Part of an angle bracket in a vacuum positioning stage: the plate that holds the vertical slide. Datum: the line where its inner face meets the foot plate, at mid width; y points out towards the slide, z up.

It must
- stand on the foot, from which M3 screws rise 5.5 mm at x = -19, 0 and 19, y = 4;
- take a rib against its inner face, with M3 threads on the centre line at z = 15 and 33, for M3 x 10 cap screws that enter 5.5 mm;
- carry on its outer face a slide 65 mm square, held by M6 screws on a 50 mm square centred at z = 32.5, which enter 6 mm;
- leave that outer face flat, with no pocket of air behind the slide;
- bear 20 N acting 50 mm in front of the outer face;
- be light.

200 are made a year.

The slide needs a flat, square seat, and 1 N m (20 N x 50 mm) is little for a plate this wide. Aluminium 6061-T6, milled from plate to 65 x 65 x 8 mm, does it at low mass.

Three screw joints explain the 8 mm. M3 threads in the lower edge keep 2.5 mm of metal on either side, or 2 mm where the air groove passes the middle one. The M6 threads run right through, longer than the 6 mm the screws enter. The rib's screws have their heads sunk 3.5 mm below the slide's seat, over 4.5 mm of metal.

The outer edge threads sit at x = ±19, where they pass the M6 holes with 1.5 mm between.

The slide covers the rib screws' heads. A groove, 2 mm wide and 0.5 mm deep, runs from the upper one through the lower one to the bottom edge, and lets the air out. Eight spare holes match those of the foot.

The model, in FreeCAD:

```python
"""Bracket upright, drawn lying on its outer face.

The origin is the centre of that face; y points up, and z in towards the rib.
The brief's y is 8 - z here, and its z is y + 32.5.
"""

import FreeCAD as App
import Part
from FreeCAD import Vector

PITCH = {1.6: 0.35, 2: 0.4, 2.5: 0.45, 3: 0.5, 4: 0.7, 6: 1}  # ISO metric coarse
CLEAR = {1.6: 1.8, 2.5: 2.9, 3: 3.4, 4: 4.5, 6: 6.5}
RUN_OUT = 1.6  # pitches of plain hole under a blind thread
SIDE = 65
CORNER = 1
EDGE = 0.4
HALF = SIDE / 2
GRID = 25
LEG_T = 8
SPARE_D, SPARE_SQUARE, SPARE_BORE, SPARE_SINK = 7, 34, 8, 5
LEG_SCREW_X, RIB_SCREWS, JOINT_BORE, JOINT_SINK, JOINT_TAP = (-19, 0, 19), (15, 33), 6, 3.5, 6.5
VENT_W, VENT_T = 2, 0.5


def row(pitch, count):
    return [(k - (count - 1) / 2) * pitch for k in range(count)]


def grid(dx, dy, nx=2, ny=2):
    return [(x, y) for x in row(dx, nx) for y in row(dy, ny)]


BOLTS = grid(2 * GRID, 2 * GRID)
UPRIGHT_JOINTS = [(0, d - HALF) for d in RIB_SCREWS]
UPRIGHT_VENT = (RIB_SCREWS[1] - HALF, -HALF - VENT_W)
UPRIGHT_TAPS = [((x, -HALF, LEG_T / 2), (0, -1, 0), 3, JOINT_TAP) for x in LEG_SCREW_X]


def through(points, diameter):
    return [Part.makeCylinder(diameter / 2, 3 * LEG_T, Vector(x, y, -LEG_T)) for x, y in points]


def tapped(holes):
    tools = []
    for mouth, way, size, depth in holes:
        start, inward = Vector(*mouth), Vector(*way) * -1
        tools.append(Part.makeCylinder(size / 2, depth, start, inward))
        tools.append(Part.makeCylinder((size - PITCH[size]) / 2, depth + RUN_OUT * PITCH[size], start, inward))
    return tools


def rim(part, end):
    """The outer edges of the lowest (0) or highest (-1) face."""
    return sorted(part.Faces, key=lambda f: f.CenterOfMass.z)[end].OuterWire.Edges


def spare_holes():
    square = grid(SPARE_SQUARE, SPARE_SQUARE)
    tools = through(grid(GRID, 2 * GRID), SPARE_D) + through(square, CLEAR[4])
    for x, y in square:
        tools.append(Part.makeCylinder(SPARE_BORE / 2, SPARE_SINK, Vector(x, y, LEG_T - SPARE_SINK)))
    return tools


def joint_holes(points):
    tools = through(points, CLEAR[3])
    for x, y in points:
        tools.append(Part.makeCylinder(JOINT_BORE / 2, JOINT_SINK, Vector(x, y, 0)))
    return tools


def vent_groove(start, end):
    """Leads the air from the rib screws' covered counterbores to the open."""
    return Part.makeBox(VENT_W, abs(end - start), VENT_T, Vector(-VENT_W / 2, min(start, end), 0))


upright = Part.makeBox(SIDE, SIDE, LEG_T, Vector(-HALF, -HALF, 0))
upright = upright.makeFillet(CORNER, [e for e in upright.Edges if e.BoundBox.ZLength > LEG_T / 2])
upright = upright.makeChamfer(EDGE, rim(upright, 0) + rim(upright, -1))
upright = upright.cut(spare_holes())
upright = upright.cut(through(BOLTS, 6))
upright = upright.cut(joint_holes(UPRIGHT_JOINTS))
upright = upright.cut(vent_groove(*UPRIGHT_VENT))
upright = upright.cut(tapped(UPRIGHT_TAPS))

result = upright.removeSplitter()
Part.show(result)
```
